- Upper jaw of a clamp that fixes a gripper's finger module anywhere along a slot. Datum: plate top, module centre; X along the slot.
- Plate: 5 mm thick; slot 24 mm wide, closed at both ends, over 80 mm long.
- Lower jaw under the plate: M3 threads at Y ±10, and a key 12 mm long in X, 23.85 mm wide and 2 mm high that stands up in the slot.
- Two M3 × 10 cap screws, heads 5.5 × 3 mm, pull the jaws together with 2.7 kN in all.
- An air fitting 8 mm across stands up through the centre to Z +6.7. A fingertip must be able to press its top in by 1 mm.
- The module must also come out downward with this piece still on it and the screws only backed off 2.5 mm.
- Room: 24 mm in X, 36 mm in Y. 1,200 a year.

To leave through the slot, the cap has to be narrower than 24 mm one way and wider the other. At 18 × 29 mm it passes lengthwise, and after a quarter turn it rests 2.5 mm on each edge.

A neck below makes that turn possible. Two of its corners follow a 23.7 mm circle that turns inside the slot; the other two stand out beyond it, rounded to 2.5 mm, and stop the turn when the cap is across. The neck is 4.5 mm high, short of the plate's 5 mm, so the screws squeeze the plate and not the neck. A groove 12.1 mm wide and 2 mm deep takes the key.

The cap is 5 mm thick, which leaves the fitting's top 1.7 mm proud to press. An 11.6 × 10 mm hole clears the fitting by at least 1 mm. Screw heads sink into 3.8 mm counterbores.

Milling from 6061-T6 bar takes two set-ups, one for each side. Black anodising protects it in wiping down.

The model, in build123d:

```python
"""Clamp cap."""

import math
from build123d import *

EDGE = 0.3  # usual edge break and lead-in
CLEAR = {2: 2.4, 3: 3.4, 4: 4.5, 5: 5.5, 6: 6.6}  # clearance holes by thread
PILOT_PLAY = 0.05  # between the key and its groove, on each side
PLATE_T = 5
SLOT_W = 24
SLIDER_L = 18  # along the slot
SLIDER_W = 29
CAP_T = 5
CAP_R = 4
CAP_CHAMFER = 0.5
NECK_W = SLOT_W - 0.3
NECK_H = PLATE_T - 0.5  # short of the lower jaw, so that the screws squeeze even a thin plate
NECK_R = 2.5  # of the two stop corners
CAP_HOLE_D = 11.6
CAP_HOLE_W = 10
CAP_HOLE_R = 3
CLAMP_THREAD = 3
CLAMP_Y = 10
CLAMP_BORE = 6
CLAMP_BORE_DEPTH = 3.8
KEY_L = 12  # the lower jaw's key stands in the plate's slot and in a groove of the cap: it keeps a slackened module square
KEY_H = 2
CLAMP_SPOTS = [(0, CLAMP_Y), (0, -CLAMP_Y)]


def neck_outline():
    """Two corners lie on the circle that turns in the slot; the other two stop the turn."""
    with BuildSketch() as neck:
        with Locations(*[Location((s * SLIDER_L / 4, -s * NECK_W / 4)) for s in (1, -1)]):
            Rectangle(SLIDER_L / 2, NECK_W / 2)
        Circle(NECK_W / 2)
        Rectangle(SLIDER_L, SLIDER_W, mode=Mode.INTERSECT)
        fillet(neck.vertices().sort_by_distance((0, 0, 0))[-2:], NECK_R)
    return neck.sketch


def neck_skirts():
    """The foot of the neck, on both sides of the groove that takes the lower jaw's key."""
    with BuildSketch() as skirts:
        add(neck_outline())
        Rectangle(KEY_L + 2 * PILOT_PLAY, SLIDER_W, mode=Mode.SUBTRACT)
    return skirts.sketch


def cap_hole_outline():
    with BuildSketch() as hole:
        Circle(CAP_HOLE_D / 2)
        Rectangle(SLIDER_L, CAP_HOLE_W, mode=Mode.INTERSECT)
        fillet([v for v in hole.vertices() if abs(v.Y) > CAP_HOLE_W / 4], CAP_HOLE_R)
    return hole.sketch


def screw_notches(width):
    """The ways of the clamp screws open out of the cap's neck."""
    with BuildSketch() as notches:
        with Locations(*[(x, y + math.copysign(SLIDER_W / 2, y)) for x, y in CLAMP_SPOTS]):
            SlotCenterToCenter(SLIDER_W, width, rotation=90)
    return notches.sketch


with BuildPart() as cap:
    with BuildSketch():
        RectangleRounded(SLIDER_L, SLIDER_W, CAP_R)
    extrude(amount=CAP_T)
    extrude(neck_outline(), amount=NECK_H - KEY_H, dir=(0, 0, -1))
    extrude(neck_skirts(), amount=NECK_H, dir=(0, 0, -1))
    extrude(cap_hole_outline(), amount=CAP_T, both=True, mode=Mode.SUBTRACT)
    chamfer(cap.faces().sort_by(Axis.Z)[-1].edges(), CAP_CHAMFER)
    chamfer(cap.faces().group_by(Axis.Z)[0].edges(), EDGE)
    with Locations(*[(x, y, CAP_T) for x, y in CLAMP_SPOTS]):
        CounterBoreHole(CLEAR[CLAMP_THREAD] / 2, CLAMP_BORE / 2, CLAMP_BORE_DEPTH)
    extrude(screw_notches(CLEAR[CLAMP_THREAD]), amount=-NECK_H, mode=Mode.SUBTRACT)

result = cap.part
```
